Grippers bolt to this piece at the end of a robot that carries 165 kg. Its front follows ISO 9409-1-125-6-M10: six M10 on 125 mm, a 10 mm dowel hole on the same circle, an 80 mm pilot bore and a 160 mm rim.

Behind it is a reducer. Take its output face as the datum, forward positive. The output is 116 mm across, with twelve M8 threads on 100 mm and an 8 mm dowel at 34 mm radius that stands out 10 mm, midway between two threads. An O-ring in its face, in a groove from 50 to 55.6 mm across, keeps the grease in. In its centre a 40 mm shaft turns, whose end screw reaches +13.2. Round the output the fixed case comes up to −6. The tool face may lie at +30 at most.

A 6 mm zeroing pin arrives radially at +3, 210° round from the dowel, anticlockwise as seen from the front. The reducer's grease needs its outlet here. Peak loads are 1,500 Nm about the axis and 2,700 Nm of bending. Tools are changed often. 300 a year.

Frequent tool changes wear threads and pilot, so the flange is 42CrMo4 steel. It is round, so it is turned, then drilled, tapped, reamed and slotted.

It is 26 mm thick from the output face to the tool face. Behind, a rim reaches back 4 mm over the 116 mm output and centres the flange, 2 mm clear of the fixed case. A recess of 44 mm, 14.5 mm deep, clears the turning shaft end. The 80 mm pilot bore in front is 8 mm deep, which leaves a 3.5 mm web between them.

Twelve M8 screws sit in counterbores, flush below the tool face. At 25 kN each, friction holds 12 × 25 × 0.15 × 0.05 m = 2.2 kNm against 1.5. Bending adds at most 9 kN to a screw.

The dowel stands in a radial slot, because the rim already centres the part. The tool's M10 threads are 18 mm deep. A drilled duct leads grease from the recess to a plug in the rim, and the rim has a reamed 6 mm hole for the zeroing pin.

The model, in CadQuery:

```python
"""Tool flange."""

import cadquery as cq


def steps(start, *lands):
    """Corners (diameter, z) of a stepped shaft or bore; a land is (diameter, where it ends)."""
    starts = [start, *(end for _, end in lands)]
    return [corner for (d, end), z in zip(lands, starts) for corner in ((d, z), (d, end))]


def round_body(outside):
    """A solid about Z through corners (diameter, z)."""
    outline = [(d / 2, z) for d, z in outside] + [(0, outside[-1][1])]
    return cq.Workplane("XZ").polyline(outline).close().revolve(360, (0, 0, 0), (0, 1, 0))


def tapped(d, pitch, depth):
    """A blind tapped hole, down from its mouth at the origin."""
    drill = d - pitch
    end = -depth - 2 * pitch
    return round_body([(0, end - 0.3 * drill), *steps(end, (drill, -depth), (d, 0.5))])


def reamed(d, depth):
    """A blind reamed hole, down from its mouth at the origin."""
    end = -depth - 1
    return round_body([(0, end - 0.3 * (d - 0.1)), *steps(end, (d, 0.5))])


def in_rim(tool, radius, z, angle):
    """A hole turned to run inward from the rim."""
    return (
        tool.rotate((0, 0, 0), (0, 1, 0), 90)
        .translate((radius, 0, z))
        .rotate((0, 0, 0), (0, 0, 1), angle)
    )


SLIP = 0.04
SLOT_PLAY, SLOT_TRAVEL = 0.02, 1  # a dowel that only clocks its piece stands in a slot: across and along it
LEAD_IN = 1  # chamfer on this flange's square outside corners
FLANGE_REACH = 235
DOWEL_D = 8
DOWEL_LENGTH = 20
PORT_D = 10
PORT_PITCH = 1
PORT_DEPTH, DUCT_D = 12, 6  # in a thick wall, a drilled duct goes on from the plug's thread
J6_PILOT = 116
J6_OUTPUT = 33
ZERO_ANGLE = 210
ZERO_PIN, ZERO_PIN_DEPTH = 6, 8
BARREL_FACE = 176
FLANGE_D, FLANGE_CIRCLE, FLANGE_PILOT, FLANGE_PILOT_DEPTH = 160, 125, 80, 8
FLANGE_THICK = FLANGE_REACH - BARREL_FACE - J6_OUTPUT

RIM = (FLANGE_D - SLIP) / 2
FLANGE_OUTLINE = [
    (0, 14.5),
    (22, 14.5),
    (22, LEAD_IN),
    (22 + LEAD_IN, 0),
    (J6_PILOT / 2, 0),
    (J6_PILOT / 2, -4 + LEAD_IN),
    (J6_PILOT / 2 + LEAD_IN, -4),
    (RIM - LEAD_IN, -4),
    (RIM, -4 + LEAD_IN),
    (RIM, FLANGE_THICK - LEAD_IN),
    (RIM - LEAD_IN, FLANGE_THICK),
    (FLANGE_PILOT / 2 + LEAD_IN, FLANGE_THICK),
    (FLANGE_PILOT / 2, FLANGE_THICK - LEAD_IN),
    (FLANGE_PILOT / 2, FLANGE_THICK - FLANGE_PILOT_DEPTH),
    (0, FLANGE_THICK - FLANGE_PILOT_DEPTH),
]

tool_face = cq.Workplane("XY", origin=(0, 0, FLANGE_THICK))

# Flange screws
flange = (
    cq.Workplane("XZ")
    .polyline(FLANGE_OUTLINE)
    .close()
    .revolve(360, (0, 0, 0), (0, 1, 0))
    .copyWorkplane(tool_face)
    .polarArray(50, 15, 360, 12)
    .cboreHole(9, 14, 9)
)

# Tool screws and tool dowel
tool_screw = tapped(10, 1.5, 18).val()
tool_screws = tool_face.polarArray(FLANGE_CIRCLE / 2, 30, 360, 6).eachpoint(
    lambda loc: tool_screw.moved(loc), True
)
tool_dowel = reamed(10, 12).translate((FLANGE_CIRCLE / 2, 0, FLANGE_THICK))
flange = flange.cut(tool_screws).cut(tool_dowel)

# Grease port and duct, outlet of J6
port = tapped(PORT_D, PORT_PITCH, PORT_DEPTH)
duct = cq.Workplane("XY").circle(DUCT_D / 2).extrude(-58)
for tool in (port, duct):
    flange = flange.cut(in_rim(tool, FLANGE_D / 2 - 0.5, 8, -60))

# Zero pin
flange = flange.cut(in_rim(reamed(ZERO_PIN, ZERO_PIN_DEPTH), FLANGE_D / 2, 3, ZERO_ANGLE))

# Radial slot for the dowel's free half: the pilot centres the link, and the dowel only clocks it
dowel_slot = (
    cq.Workplane("XY", origin=(34, 0, 0))
    .slot2D(SLOT_TRAVEL + DOWEL_D + SLOT_PLAY, DOWEL_D + SLOT_PLAY)
    .extrude(DOWEL_LENGTH / 2 + 1)
)

result = flange.cut(dowel_slot)
```
